- Stands against one side of a quadcopter's arm tip, carries the foot and guards the motor's outer side. A mirrored one stands opposite.
- Datum: motor axis, x outward; z up from the ground. The arm is 25 mm wide, z = 35.5 to 60.5. An M3 bolt crosses it at (5.5, 48) and draws both plates in.
- A 3.5 mm motor plate lies on the arm, with tabs at x = −35 (6 mm long) and 35.5 (7 mm), and a wider pad from x = −13 to 13. A 2 mm plate lies under the arm, with a 15 mm tab at x = 7.
- M4 motor screws at x = ±10.6 stand 0.1 mm proud of the arm's side, and their heads, below z = 33.5, 1.6 mm.
- A soft foot hangs on M3 spacers at (33.5, 5) and (54.5, 62.5).
- The motor is 55 mm across; blades pass above z = 94.
- The aircraft weighs 9 kg and lands on four feet. 2,000 a year, low price.

It's a flat shape with slots, so I rout it from 2.5 mm phenolic laminate, with no tooling. The outline runs from a lug round the motor plate's inner tab to a nose near x = 60, down to a toe on the ground and up to a horn at z = 80, outside the motor and 14 mm below the blades.

The top edge is level with the arm, so the motor plate's pad rests on it. The slots for that plate's tabs are 4 mm high, with 0.2 mm below and 0.3 mm above, and have relieved corners. The lower slot has round ends.

The inner face is relieved 0.4 mm for the screw shanks and 1.8 mm for their heads, open downward so that screws go in from below. That makes the plate handed, and leaves only 0.7 mm of laminate beside the heads, its weakest spot.

The model, in FreeCAD:

```python
"""Tip side plate. X is outward from the rotor axis, Y the height above the floor; the face at +Z lies on the arm.
The motor plate's pad rests on the top edge, its tabs have play in the slots, and the cross bolt clamps the plate in place."""

import math
import FreeCAD as App
import Part
from FreeCAD import Vector

PLATE_T = 3.5  # centre plates and motor plates
SIDE_T = 2.5  # root locks and tip side plates
THIN_T = 2  # spine plates and lower tip plates
M3_CLEAR = 3.2
TAB_PLAY = 0.1  # at each routed edge of a tab
SHEET_PLAY = 0.2  # at each face of a tab, since sheet and tube vary in thickness
RELIEF_D = 2.2  # cutter relief where a square corner must seat
TUBE = 25
TUBE_Z = 35.5  # underside above the floor
TUBE_MID, TUBE_TOP = TUBE_Z + TUBE / 2, TUBE_Z + TUBE
BODY_TOP = TUBE_TOP + PLATE_T
MOTOR_PCD = 30
MOTOR_SCREW = MOTOR_PCD / 2 * math.cos(math.radians(45))
SHANK_RELIEF_W, SHANK_RELIEF_DEPTH = 3, 0.4  # for the motor screws, in the side plates' inner faces
HEAD_RELIEF_W, HEAD_RELIEF_DEPTH, HEAD_RELIEF_CORNER = 6.6, 1.8, 1.6  # for their heads, open downward
HEAD_RELIEF_TOP = TUBE_Z - THIN_T + HEAD_RELIEF_CORNER
TIP_CROSS_X = 5.5
MOTOR_TABS = ((-35, 6), (35.5, 7))  # centre, length
MOTOR_TAB_ROOM = 0.3  # above these tabs: the pad rests on the side plates, so a thick sheet grows upward only
LOWER_TAB = (7, 15)
TIP_SPACERS = ((33.5, 5), (54.5, 62.5))  # toe and nose
HORN_TOP, LUG_TOP, KEEL_Z = 80, 66.5, 30.5
TIP_FRONT = [(50, HORN_TOP, 4), (60, 62.5, 6), (39, 0, 4)]  # horn, nose and toe, shared by side plate and bumper
SIDE_OUTLINE = [
    (-48.5, 60, 4), (-48.5, LUG_TOP, 4), (-30.5, LUG_TOP, 2), (-27, TUBE_TOP, 2), (28, TUBE_TOP, 5), (32, HORN_TOP, 3),
    *TIP_FRONT, (27, 0, 4), (24, KEEL_Z, 15), (-6, KEEL_Z, 4),
]


def rounded_outline(corners):
    """A face through (x, y, radius) corners."""
    points = [Vector(x, y, 0) for x, y, radius in corners]
    arcs = []
    for i, (x, y, radius) in enumerate(corners):
        corner = points[i]
        to_last = (points[i - 1] - corner).normalize()
        to_next = (points[(i + 1) % len(points)] - corner).normalize()
        inward = (to_last + to_next).normalize()
        half = to_last.getAngle(to_next) / 2
        reach = radius / math.tan(half)
        arcs.append((
            corner + to_last * reach,
            corner + inward * (radius / math.sin(half) - radius),
            corner + to_next * reach,
        ))
    edges = []
    for i, arc in enumerate(arcs):
        edges.append(Part.Arc(*arc).toShape())
        edges.append(Part.LineSegment(arc[2], arcs[(i + 1) % len(arcs)][0]).toShape())
    return Part.Face(Part.Wire(edges))


def tab_slot_size(length, thickness):
    """Overall length and width of a round-ended slot whose straight part takes the whole tab."""
    width = thickness + 2 * SHEET_PLAY
    return length + width, width


def slot_face(x, y, length, width):
    """A round-ended slot along X, centred on (x, y)."""
    r = width / 2
    left, right = x - length / 2 + r, x + length / 2 - r
    return Part.Face(Part.Wire([
        Part.LineSegment(Vector(left, y - r, 0), Vector(right, y - r, 0)).toShape(),
        Part.Arc(Vector(right, y - r, 0), Vector(right + r, y, 0), Vector(right, y + r, 0)).toShape(),
        Part.LineSegment(Vector(right, y + r, 0), Vector(left, y + r, 0)).toShape(),
        Part.Arc(Vector(left, y + r, 0), Vector(left - r, y, 0), Vector(left, y - r, 0)).toShape(),
    ]))


inset = RELIEF_D / math.sqrt(2) - TAB_PLAY
plate = rounded_outline(SIDE_OUTLINE).extrude(Vector(0, 0, SIDE_T))

for x, length in MOTOR_TABS:
    slot_l, slot_h = length + 2 * TAB_PLAY, SHEET_PLAY + PLATE_T + MOTOR_TAB_ROOM
    y = BODY_TOP + MOTOR_TAB_ROOM - slot_h / 2
    plate = plate.cut(Part.makeBox(slot_l, slot_h, SIDE_T, Vector(x - slot_l / 2, y - slot_h / 2, 0)))
    for sx in (-1, 1):
        for sy in (-1, 1):
            centre = Vector(x + sx * (slot_l - inset) / 2, y + sy * (slot_h - inset) / 2, 0)
            plate = plate.cut(Part.makeCylinder(RELIEF_D / 2, SIDE_T, centre))

lower_slot = slot_face(LOWER_TAB[0], TUBE_Z - THIN_T / 2, *tab_slot_size(LOWER_TAB[1], THIN_T))
plate = plate.cut(lower_slot.extrude(Vector(0, 0, SIDE_T)))

for x, y in ((TIP_CROSS_X, TUBE_MID), *TIP_SPACERS):
    plate = plate.cut(Part.makeCylinder(M3_CLEAR / 2, SIDE_T, Vector(x, y, 0)))

for x in (-MOTOR_SCREW, MOTOR_SCREW):
    shank_relief = Part.makeBox(
        SHANK_RELIEF_W, TUBE + 2 * THIN_T, SHANK_RELIEF_DEPTH,
        Vector(x - SHANK_RELIEF_W / 2, TUBE_Z - THIN_T, SIDE_T - SHANK_RELIEF_DEPTH),
    )
    left, right = x - HEAD_RELIEF_W / 2, x + HEAD_RELIEF_W / 2
    bottom = 2 * KEEL_Z - HEAD_RELIEF_TOP
    head_relief = rounded_outline([
        (left, bottom, HEAD_RELIEF_CORNER), (right, bottom, HEAD_RELIEF_CORNER),
        (right, HEAD_RELIEF_TOP, HEAD_RELIEF_CORNER), (left, HEAD_RELIEF_TOP, HEAD_RELIEF_CORNER),
    ]).extrude(Vector(0, 0, HEAD_RELIEF_DEPTH))
    head_relief.translate(Vector(0, 0, SIDE_T - HEAD_RELIEF_DEPTH))
    plate = plate.cut(shank_relief).cut(head_relief)

result = plate.removeSplitter()
Part.show(result)
```
